In a flat servo gearbox, one wheel has to turn round a fixed post 7.6 mm across, and drive a pinion that stands above the post on the same axis. With the post's top as zero, the wheel is driven by a 12-tooth pinion (module 0.3, 20 degrees, shift +0.4) at 8.4 mm centres between -2.55 and -0.8, for 3.67 to 1. The pinion above has a 2.69 mm stub from its shoulder at 2.5 down to 0.05, and its own teeth must be case-hardened once the two are joined. Another gear lies below -2.55; on the driving axis a 6.4 mm pinion starts at -0.75, and a 13.9 mm wheel at 2.9. Stall torque is 0.15 N m, in grease, and 5,000 are needed a year.

The wheel must be driven beside the post but held above it, so it takes the form of a hat. A 44-tooth rim 1.1 mm thick lies low round the post. A hub 9.6 mm across rises from it and closes over the top.

The hub's bore is 8.2 mm, which clears the post by 0.3 mm all round and leaves a 0.7 mm wall. Outside, 0.4 mm remains to the 6.4 mm pinion on the next axis. The roof is 2.2 mm thick, and that length of bore on the stub keeps the rim running true.

The stub comes 0.25 mm through the roof, so a laser can weld round its end from inside the hat. The pair is then hardened as one, which is why this piece is 16MnCr5 too.

It is turned from bar and hobbed. The hub is smaller than the 12.2 mm root circle, so the hob passes over it.

The model, in FreeCAD:

```python
"""Second wheel, on its own axis and the same way up as in the gearbox; the top of the post is at z = 17.9."""

import FreeCAD as App
import Part
from FreeCAD import Vector
from math import acos, cos, pi, radians, sin, tan

# Second wheel
MODULE, TEETH, SHIFT, BACKLASH = 0.3, 44, -0.4, 0.03
WHEEL_BOTTOM, WHEEL_TOP = 15.7, 16.8
PRESSURE_ANGLE = 20
HAT_D, HAT_BORE_D, HAT_CEILING_Z, HAT_TOP_Z = 9.6, 8.2, 18.2, 20.4  # second wheel's hollow hub
STUB_D, STUB_END_Z = 2.7, 17.95
EDGE_BREAK = 0.1


def gear_outline(module, teeth, shift, backlash, z):
    """Involute teeth with round roots, the first tooth on +x."""
    pressure = radians(PRESSURE_ANGLE)
    pitch_r = module * teeth / 2
    base_r = pitch_r * cos(pressure)
    tip_r = module * (teeth + 2 + 2 * shift) / 2
    root_r = module * (teeth - 2.5 + 2 * shift) / 2
    thickness = module * (pi / 2 + 2 * shift * tan(pressure)) - backlash
    start_r = max(base_r, root_r + module / 2)
    mid_r = (start_r + tip_r) / 2

    def point(tooth, side, r):
        roll = acos(min(base_r / r, 1))
        half = thickness / (2 * pitch_r) + tan(pressure) - pressure - tan(roll) + roll
        angle = 2 * pi * tooth / teeth + side * half
        return Vector(r * cos(angle), r * sin(angle), z)

    edges = []
    for k in range(teeth):
        arcs = [
            Part.Arc(point(k, -1, start_r), point(k, -1, mid_r), point(k, -1, tip_r)),
            Part.Arc(point(k, -1, tip_r), point(k, 0, tip_r), point(k, 1, tip_r)),
            Part.Arc(point(k, 1, tip_r), point(k, 1, mid_r), point(k, 1, start_r)),
            Part.Arc(point(k, 1, start_r), point(k + 0.5, 0, root_r), point(k + 1, -1, start_r)),
        ]
        edges += [arc.toShape() for arc in arcs]
    return Part.Face(Part.Wire(edges))


def rod(bottom, top, d):
    return Part.makeCylinder(d / 2, top - bottom, Vector(0, 0, bottom))


wheel = gear_outline(MODULE, TEETH, SHIFT, BACKLASH, WHEEL_BOTTOM).extrude(Vector(0, 0, WHEEL_TOP - WHEEL_BOTTOM))
wheel = wheel.fuse(rod(WHEEL_TOP, HAT_TOP_Z, HAT_D))
wheel = wheel.cut(rod(STUB_END_Z, HAT_TOP_Z, STUB_D))
# The chamfer at the mouth of the hole
wheel = wheel.cut(Part.makeCone(STUB_D / 2, STUB_D / 2 + EDGE_BREAK, EDGE_BREAK, Vector(0, 0, HAT_TOP_Z - EDGE_BREAK)))
# Hollow over the post
wheel = wheel.cut(rod(WHEEL_BOTTOM, HAT_CEILING_Z, HAT_BORE_D))

result = wheel.removeSplitter()
Part.show(result)
```
